We heat round glass flasks on flat hotplates and need a piece between the two that carries the flask and brings heat to it.

Datum is the centre of the plate's top face. The plate is 90 mm across and 8 mm thick, and stands 6 mm above a sheet-metal deck. The flask's bulb is nominally 85 mm, in practice 83 to 86, and the centre of an 85 mm bulb must lie 46 mm above the datum. Neighbouring places are 121.5 mm apart; keep the piece within 115 mm across and below 42 mm above the datum, so that the flask can be tipped out.

It must stay centred on the plate, yet lift off for cleaning without tools. The load is 60 N downward. The plate runs at 190 °C, with short peaks near 200. Hexane, acetone and ethanol get spilled on it. Yearly need: 1,800.

Heat has to spread from a flat disc over a ball, so the piece is solid aluminium 6061, turned from bar and left bare.

The hollow has a radius of 43 mm, so even an 86 mm flask reaches its floor. An 85 mm flask also lies on the floor, and the air gap grows to only about 0.35 mm at the mouth. The floor is 3.5 mm thick, which puts the bulb's centre at the required 46 mm. The bowl is closed, so a spill can't run through onto the plate.

Underneath, a recess 90.6 mm wide and 5 mm deep drops over the plate. It centres the seat with 0.3 mm of play all round, and weight alone holds it. The skirt ends 9 mm above the deck.

Outside it is 106 mm across and 39 mm high, with a slight taper above a 6 mm band and a rounded top edge.

The model, in CadQuery:

```python
"""Seat. Its z = 0 is the skirt's lower edge, 5 mm below the datum on the plate's top face.

DECK_Z, PLATE_Z, SEAT_Z and BULB_Z are heights above the bench.
"""

import cadquery as cq
from math import sqrt

DECK_Z = 130
PILLAR_H = 6
PLATE_D = 90
PLATE_H = 8
PLATE_Z = DECK_Z + PILLAR_H
SEAT_D, SEAT_H, SEAT_BAND, SEAT_TAPER, SEAT_RECESS, SEAT_PLAY = 106, 39, 6, 1, 5, 0.5
SEAT_Z = PLATE_Z + PLATE_H - SEAT_RECESS
BULB_R = 42.5
BULB_Z = 190

HOLLOW_R, HOLLOW_Z = BULB_R + SEAT_PLAY, BULB_Z - SEAT_Z + SEAT_PLAY


def on_hollow(r):
    return r, HOLLOW_Z - sqrt(HOLLOW_R ** 2 - r ** 2)


SEAT_MOUTH = sqrt(HOLLOW_R ** 2 - (HOLLOW_Z - SEAT_H) ** 2)

result = (
    cq.Workplane("XZ")
    .moveTo(SEAT_D / 2 - 0.5, 0)
    .lineTo(SEAT_D / 2, 0.5)
    .lineTo(SEAT_D / 2, SEAT_BAND)
    .lineTo(SEAT_D / 2 - SEAT_TAPER, SEAT_H)
    .lineTo(SEAT_MOUTH + 0.8, SEAT_H)
    .lineTo(*on_hollow(SEAT_MOUTH - 0.2))
    .threePointArc(on_hollow(SEAT_MOUTH / 2), on_hollow(0))
    .lineTo(0, SEAT_RECESS)
    .lineTo(PLATE_D / 2 + 0.3, SEAT_RECESS)
    .lineTo(PLATE_D / 2 + 0.3, 0.5)
    .lineTo(PLATE_D / 2 + 0.8, 0)
    .close()
    .revolve(360, (0, 0), (0, 1))
    .faces(">Z")
    .edges(cq.selectors.RadiusNthSelector(-1))
    .fillet(2.5)
)
```
